- Job: closes the back of a pocket instrument's case, 130x38 mm, and carries its clip. Splashes, 1 m drops, wet hands.
- Datum, mm: tail end, port axis, seam; z towards the front half.
- Front half: tongue 0.9 wide to z −0.7, pressing a 1.2 sponge cord by a third; lips 0.6 wide round the cores of the two nose horns, also to z −0.7; bosses end at z −1.3.
- Screws 2.2x8, heads 4.2 wide, at (7, ±8.5), (67.5, ±11.5), (107.7, ±13). The middle pair also clamps the board, underside z −2.5. Silicone plugs, 5.2 across and 2 thick, press into the wells over the heads and keep water out.
- Cell: 52x25.5, centre x 37.2, underside z −4.35, 1.5 foam below.
- Port hexagon: 9 across flats, x 107.3–109.3; 40 N push. The laser module behind it, 7 round at x 100.4–104.6 (0.7 either way for focus), must touch nothing.
- Clip: 10.6 wide at its ears, on a 2x16 pin with a 2.2 knurl at one end, at x 88, z −9.9. Its spring (5.5 across, 6.3 wide, 12 leg forwards) presses on the case, up to 142 N·mm.
- Across the seam: port seal 10.4 round, with a torch lobe 5.6 high out to y −11.35, x 112.9–116.3; charging cover 15.2x7, x 73–88.2, floor y −16.4, with a nail tab to x 71.4 and a 1x2.2 tether at x 86.6; behind it a USB Micro-B socket at x 79.2.
- 30,000 a year.

I mould it in ABS, pulled straight off the seam, with side pins only for the clip's pin holes.

The sides are 3.4 mm thick, enough for a groove 1.2 mm wide with 1.1 mm left on each side. Its floor lies 1.5 mm below the seam; the rim stops 0.15 mm short of the seam, so the groove itself is 1.35 mm deep. Screw towers are 7.2 mm across, with 4.6 mm wells that sink the heads. The middle two stop at z −2.5 and clamp the board; the others rise to −1.3 and meet the bosses.

Two lugs stand 11.0 mm apart inside at the pin, which gives the clip's ears a little over 0.2 mm each side; the lugs' draft narrows that to about 0.14 mm near the case. Their holes are 2.02 mm: the plain pin slides through and the 2.2 mm knurl bites in one lug. The spring's leg lies in a seat 0.75 mm deep. The floor is only 1.8 mm, so a pad inside makes up the lost thickness.

Twelve ribs a side, 0.45 mm proud, give wet fingers a grip.

The model, in CadQuery:

```python
"""Rear shell."""

import math
import cadquery as cq

LENGTH, NOSE_X, TAIL_R = 130, 116.3, 55
BACK, COLLAR, BAND = 7.5, 10, 4.2  # heights from the seam
WALL, SIDE_WALL, DRAFT, GAP = 1.8, 3.4, 1.5, 0.15  # each rim stops GAP short of the seam
ROOM_END = NOSE_X - SIDE_WALL
TAIL_CORNER = [(-0.5, 12.7), (2, 14.7), (6, 16.8), (10.5, 17.6)]
REAR_ROWS = [(102.8, 19, 14.7, BACK, 2)]
NOSE_ROWS = [(106, 19, 14.5, COLLAR, 2.5), (111, 18.4, 13.9, 9.7, 2.5), (116.5, 17.8, 15.8, 6.7, 1.5), (125, 16.9, 15.3, 6, 1.5)]
HORN_TIP = [(128, 16.3, 14.8, 5.8, 1.5), (129.4, 15.9, 14.4, 5.4, 1.5), (130.2, 15.4, 13.9, 4.7, 1.5)]
REAR_CORNER = [(5.5, 2), (5.5, 2.5), (4.6, 3.4), (4, BAND)]  # bevel and band of the rear shell at each row of the tail's corner
HORN_ROOT_Y, HORN_TIP_Y, HORN_LIP = 11.6, 12.3, 0.6
RIB_X, RIB_PITCH, RIBS, RIB_R, RIB_PROUD = 63.5, 4.5, 12, 0.7, 0.45
LAND = 1.1
GROOVE_W = 1.2
GROOVE_D = 1.5
TONGUE_H = 0.7
KEY_XS = (82, 70)
FLOOR = WALL - BACK
SQUEEZE = 0.15
BOARD_T = 1.2
BOARD_TOP = -1.3
USB_TAB = 9.6
BOARD_Z = BOARD_TOP - BOARD_T
SCREW_PAIRS = [(7, 8.5, BOARD_TOP, -3.1), (67.5, 11.5, BOARD_Z, -3.6), (107.7, 13, BOARD_TOP, -3.1)]
CASE_SCREWS = [(x, side * y, top, seat) for x, y, top, seat in SCREW_PAIRS for side in (1, -1)]
BOARD_GRIPS = [(90.5, -13.2), (102.2, -13.2)]
CLEAR_D = 2.5
TOWER_D = 7.2
HEAD_ROOM = 4.6
CELL = (52, 25.5, 8.2)
CELL_X = 37.2
CELL_PLAY = 0.3
RIB_T = 1.2
CELL_END = CELL_X + CELL[0] / 2
BULKHEAD_X = CELL_END + CELL_PLAY + RIB_T / 2
SOCKET_AT = (77, 4.5)
PORT_X = 109.3
HEX_AF = 9
HEX_L = 2
THREAD_D = 8
PORT_L = 16
LIP = 0.6
SPLIT_L = 11.4
SPLIT_FLOAT = 0.2
SPLIT_SEAT = PORT_L - LIP - SPLIT_FLOAT - SPLIT_L
STUB_L = 10.5
STUB_X = PORT_X + SPLIT_SEAT + SPLIT_L / 2 - STUB_L
MODULE_D = 7
SLEEVE_D = 6
SLEEVE_X = PORT_X - 5.5
HEADER_L = 1.2
FOCUS = 6.7
HOLDER_X = STUB_X - FOCUS - HEADER_L
HOLDER_L = SLEEVE_X - HOLDER_X
CRADLE_PLAY, CRUSH, HOLDER_PLAY = 0.05, 0.04, 0.3
TORCH_Y = -9.1
HOOD = (5.6, 4.5)
SEAL_D = 10.4
COVER_X, COVER_H, COVER_Y, COVER_TAB = (73, 88.2), 7, -19, 1.6
RECESS_Y, USB_X, USB_WINDOW, NAIL_Y = -16.4, 79.2, (10.2, 6), -17.85  # USB Micro-B
TETHER_X = 86.6
TETHER = (1, 2.2)
PIVOT_X = 88
PIVOT_Z = -9.9
PIN_D = 2
PIN_L = 16
LUG_R = 2.6
LUG_T = 2.4
LUG_FOOT = (-6, 6)
LUG_HOLE = PIN_D + 0.02
LEG = 12
SPRING_SEAT, SPRING_SEAT_W, SPRING_SEAT_X, SPRING_SEAT_L = 0.75, 7, LEG / 2 - 0.8, LEG + 3.6
LEAN = math.tan(math.radians(DRAFT))


def rounded(points, radius, corner=lambda v: True):
    """A closed polygon with the chosen corners rounded."""
    wire = cq.Wire.makePolygon([cq.Vector(*p) for p in points], close=True)
    return wire.fillet2D(radius, [v for v in wire.Vertices() if corner(v)])


def prism(wire, height, taper=0):
    """A flat outline extruded along z."""
    return cq.Workplane().add(wire).toPending().extrude(height, taper=taper)


def loft(wires, ruled=False):
    return cq.Workplane(obj=cq.Solid.makeLoft(wires, ruled))


def section(x, half, top, height, radius, band=BAND):
    """Half of the case, across: an upright band, a chamfer and a flat top."""
    band = min(band, height - 1.8)
    side = [(half, GAP), (half - LEAN * band, band), (top, height)]
    points = side + [(-y, z) for y, z in side[::-1]]
    return rounded([(x, y, z) for y, z in points], radius, lambda v: v.Z > 1)


def post(x, y, d, start, end, draft=0.5):
    """A drafted round boss or core pin along z, d across at its start."""
    height = abs(end - start)
    foot, way = cq.Vector(x, y, start), cq.Vector(0, 0, math.copysign(1, end - start))
    if not draft:
        return cq.Solid.makeCylinder(d / 2, height, foot, way)
    return cq.Solid.makeCone(d / 2, d / 2 + height * math.tan(math.radians(draft)), height, foot, way)


def rib(x, y, length, width, start, end, draft=0.5):
    """A drafted rib along z, length by width at its start."""
    grow = 2 * abs(end - start) * math.tan(math.radians(draft))
    return (
        cq.Workplane("XY", origin=(x, y, start))
        .rect(length, width)
        .workplane(offset=end - start)
        .rect(length + grow, width + grow)
        .loft(ruled=True)
    )


def room_plan(grow=0):
    side = [(5, 12), (9, 17.5 - SIDE_WALL), (106, 19 - SIDE_WALL), (ROOM_END, 18.2 - SIDE_WALL)]
    wall = (
        cq.Workplane()
        .polyline(side + [(x, -y) for x, y in side[::-1]])
        .threePointArc((SIDE_WALL, 0), side[0])
        .wire()
        .val()
    )
    plan = wall.fillet2D(2, wall.Vertices())
    return plan.offset2D(grow)[0] if grow else plan


def room(grow=0):
    # The room in a shell that lies face up
    floor = BACK - WALL
    rows = [(1, 13, 3.4), (6, 12.5, 5.2), (10, 13, floor), (103.6, 13.8, floor), (106.8, 13.6, COLLAR - WALL), (110.6, 13, 7.7), (115.5, 14, 5.2)]
    wires = []
    for x, top, height in rows:
        side = [(20, -3), (20, -2 + grow), (top + grow / 2, height + grow)]
        points = side + [(-y, z) for y, z in side[::-1]]
        wires.append(cq.Wire.makePolygon([cq.Vector(x, y, z) for y, z in points], close=True))
    plan = room_plan(grow + 2 * LEAN).translate(cq.Vector(0, 0, -2))
    return loft(wires, ruled=True).intersect(prism(plan, 12, DRAFT))


def horn_cores(height, grow=0, taper=0):
    core = rounded([(NOSE_X + 0.4, 13.3), (127, 13.7), (127, 15), (NOSE_X + 0.4, 16.1)], 0.6)
    if grow:
        core = core.offset2D(grow)[0]
    return prism(core, height, taper).mirror("XZ", union=True)


def half_case():
    """A shell that lies face up, before its bosses and openings."""
    tail = [(x, half, half - bevel, BACK, 2, band) for (x, half), (bevel, band) in zip(TAIL_CORNER, REAR_CORNER)]
    case = (
        loft([section(*row) for row in tail])
        .union(loft([section(*row) for row in [tail[-1], *REAR_ROWS, *NOSE_ROWS]], ruled=True))
        .union(loft([section(*row) for row in [NOSE_ROWS[-1], *HORN_TIP]]))
    )

    tail_end = rounded(
        [(0, 0, 0), (0.2, 0, 7.2), (22, 0, 9.6), (22, 0, 12), (-9, 0, 12), (-9, 0, 0)],
        7,
        lambda v: 0.1 < v.X < 1,
    )
    case = case.cut(
        cq.Workplane("XZ")
        .add(tail_end)
        .toPending()
        .revolve(80, (TAIL_R, 0), (TAIL_R, 1))
        .rotate((TAIL_R, 0, 0), (TAIL_R, 0, 1), -40)
    )

    # leaves the two horns
    side = [(NOSE_X, HORN_ROOT_Y), (LENGTH, HORN_TIP_Y), (LENGTH, 20), (LENGTH + 5, 20)]
    notch = rounded([(x, -y) for x, y in side] + side[::-1], 0.9, lambda v: abs(v.Y) < 13)
    notch_top = notch.offset2D(COLLAR * LEAN, "intersection")[0].translate(cq.Vector(0, 0, COLLAR))
    case = case.cut(loft([notch, notch_top], ruled=True))

    case = case.cut(horn_cores(4.3, taper=DRAFT))  # the horns are cored
    return case.cut(room())


def seam_openings():
    """What both shells leave free: the nose window, and the cover's recess, socket window, tether slot and nail notch."""
    # Port ring and torch seat
    depth = SIDE_WALL + 2
    ring = cq.Workplane("YZ", origin=(ROOM_END - 1, 0, 0)).circle(SEAL_D / 2 - SQUEEZE).extrude(depth)
    torch = (
        cq.Workplane(origin=(ROOM_END - 1 + depth / 2, TORCH_Y + 2, 0))
        .box(depth, HOOD[1] + 4 - 2 * SQUEEZE, HOOD[0] - 2 * SQUEEZE)
        .edges("|X")
        .fillet(2 - SQUEEZE)
    )
    recess = (
        cq.Workplane(origin=(sum(COVER_X) / 2, RECESS_Y - 2, 0))
        .box(COVER_X[1] - COVER_X[0] - SQUEEZE, 4, COVER_H - SQUEEZE)
        .edges("|Y")
        .fillet(1.2)
    )
    window = (
        cq.Workplane(origin=(USB_X, RECESS_Y + 0.75, 0))
        .box(USB_WINDOW[0], 2.5, USB_WINDOW[1])
        .edges("|Y")
        .fillet(0.5)
    )
    tether = cq.Workplane(origin=(TETHER_X, RECESS_Y + 0.75, 0)).box(TETHER[0] + 0.3, 2.5, TETHER[1] + 0.3)
    tip = COVER_X[0] - COVER_TAB
    nail = (
        cq.Workplane()
        .polyline([(tip - 3.5, COVER_Y), (COVER_X[0] + 2, COVER_Y), (COVER_X[0] + 2, NAIL_Y), (tip - 1, NAIL_Y)])
        .close()
        .extrude(COVER_H / 2 - 0.6, both=True)
    )
    return ring.union(torch).union(recess).union(window).union(tether).union(nail)


def cradles():
    # The hexagon's pocket takes push, pull and torque, and the screws squeeze it between the crush rib here and one in the front half.
    # The rear rib stands clear of the laser module
    middle, pocket = PORT_X - HEX_L / 2, HEX_L + 2 * CRADLE_PLAY
    ribs = rib(middle, 0, pocket + 2 * RIB_T, 12.4, -GAP, -COLLAR)
    ribs = ribs.union(rib(HOLDER_X + HOLDER_L / 2, 0, RIB_T, 11, -GAP, -COLLAR))
    for x, radius in ((HOLDER_X, MODULE_D / 2 + HOLDER_PLAY), (SLEEVE_X, SLEEVE_D / 2 + HOLDER_PLAY), (PORT_X, THREAD_D / 2 + CRADLE_PLAY)):
        ribs = ribs.cut(cq.Workplane("YZ", origin=(x, 0, 0)).circle(radius).extrude(4))
    hexagon = (
        cq.Workplane("YZ", origin=(middle, 0, 0))
        .polygon(6, (HEX_AF + 2 * CRADLE_PLAY) / math.cos(math.pi / 6))
        .extrude(pocket / 2, both=True)
    )
    return (
        ribs.cut(hexagon)
        .cut(rib(middle, 0, pocket, 7, 0, -COLLAR, -0.5))
        .union(rib(middle, 0, pocket + RIB_T, 1, CRUSH - HEX_AF / 2, -COLLAR))
    )


def track(width, depth):
    """The seal's way round the case."""
    middle = LAND + GROOVE_W / 2
    return prism(room_plan(middle + width / 2), -depth).cut(prism(room_plan(middle - width / 2), -depth))


def grip_rib(x):
    """One rib on the +y side: up the band, and fading out over the chamfer."""
    (x0, y0), (x1, y1) = TAIL_CORNER[-1], REAR_ROWS[0][:2]
    y = y0 + (y1 - y0) * (x - x0) / (x1 - x0) + RIB_PROUD - RIB_R
    start = cq.Vector(x, y, 0)
    bend = cq.Vector(x, y - LEAN * BAND, -BAND + 0.1)
    end = cq.Vector(x, y - 4.4, -BACK + RIB_R + 0.2)
    path = cq.Wire.makePolygon([start, bend, end]).fillet(1.6)
    ridge = cq.Workplane(cq.Plane(start, (1, 0, 0), bend - start)).circle(RIB_R).sweep(path)
    return ridge.cut(cq.Workplane(origin=(x, y, 0)).box(4, 4, 2 * GAP))


def eye(foot, root, radius):
    """A lug's side outline round the pivot, extruded along y; its foot lies in the wall at z = root."""
    web = (
        cq.Workplane("XZ")
        .polyline([(foot[1], root), (foot[0], root), (0, 0.1 - radius)])
        .close()
        .extrude(PIN_L, both=True)
    )
    return web.union(pin_hole(2 * radius))


def pin_hole(d):
    return cq.Workplane("XZ").circle(d / 2).extrude(PIN_L, both=True)


def spring_seat(floor):
    """A recess for the coil and one leg; its floor lies that far from the pivot."""
    return rib(SPRING_SEAT_X, 0, SPRING_SEAT_L, SPRING_SEAT_W, floor, 0, 1)


def make_rear_shell():
    # posts and cross ribs back the board; the first rib also stops the cell
    shell = rib(BULKHEAD_X, 0, RIB_T, 34, BOARD_Z, -COLLAR).union(rib(KEY_XS[0], 0, RIB_T, 34, BOARD_Z, -COLLAR))
    shell = shell.cut(rib(BULKHEAD_X, SOCKET_AT[1], 3, 4, FLOOR + 0.8, 0))  # the cell's wires pass here
    towers = [post(x, y, TOWER_D, top, -COLLAR) for x, y, top, _ in CASE_SCREWS]
    posts = [post(x, y, 2.2, BOARD_Z, -COLLAR) for x, y in [(KEY_XS[1], 0), *BOARD_GRIPS]]
    shell = shell.union(cq.Workplane().newObject(towers + posts))
    shell = shell.union(rib(PIVOT_X + SPRING_SEAT_X, 0, SPRING_SEAT_L + WALL, SPRING_SEAT_W + WALL, FLOOR + SPRING_SEAT, -COLLAR))  # backs the spring's seat
    shell = shell.union(cradles())
    shell = shell.intersect(room(0.8).mirror("XY"))
    shell = shell.union(half_case().mirror("XY"))

    ribs = [grip_rib(RIB_X - i * RIB_PITCH).val() for i in range(RIBS)]
    shell = shell.union(cq.Workplane().newObject(ribs + [one.mirror("XZ") for one in ribs]))

    # the clip's lugs
    pivot = (PIVOT_X, 0, PIVOT_Z)
    for side in (1, -1):
        blade = rib(0, side * (PIN_L - LUG_T) / 2, 14, LUG_T - 0.1, -LUG_R - 0.1, 3)
        shell = shell.union(blade.intersect(eye(LUG_FOOT, 2.9, LUG_R)).translate(pivot))
    shell = shell.cut(pin_hole(LUG_HOLE).translate(pivot))
    shell = shell.cut(spring_seat(-BACK - PIVOT_Z + SPRING_SEAT).translate(pivot))

    shell = shell.cut(track(GROOVE_W, GROOVE_D))
    shell = shell.cut(horn_cores(-TONGUE_H - 0.1, HORN_LIP + 0.1))
    shell = shell.cut(seam_openings())
    shell = shell.cut(rib(USB_X, RECESS_Y + 2.1, USB_TAB, 2, -4, 0))  # room for the socket's soldered legs
    heads = [post(x, y, HEAD_ROOM, seat, -COLLAR - 1) for x, y, _, seat in CASE_SCREWS]
    shell = shell.cut(cq.Workplane().newObject(heads))
    holes = [post(x, y, CLEAR_D, top, seat, 0) for x, y, top, seat in CASE_SCREWS]
    return shell.cut(cq.Workplane().newObject(holes))


result = make_rear_shell()
```
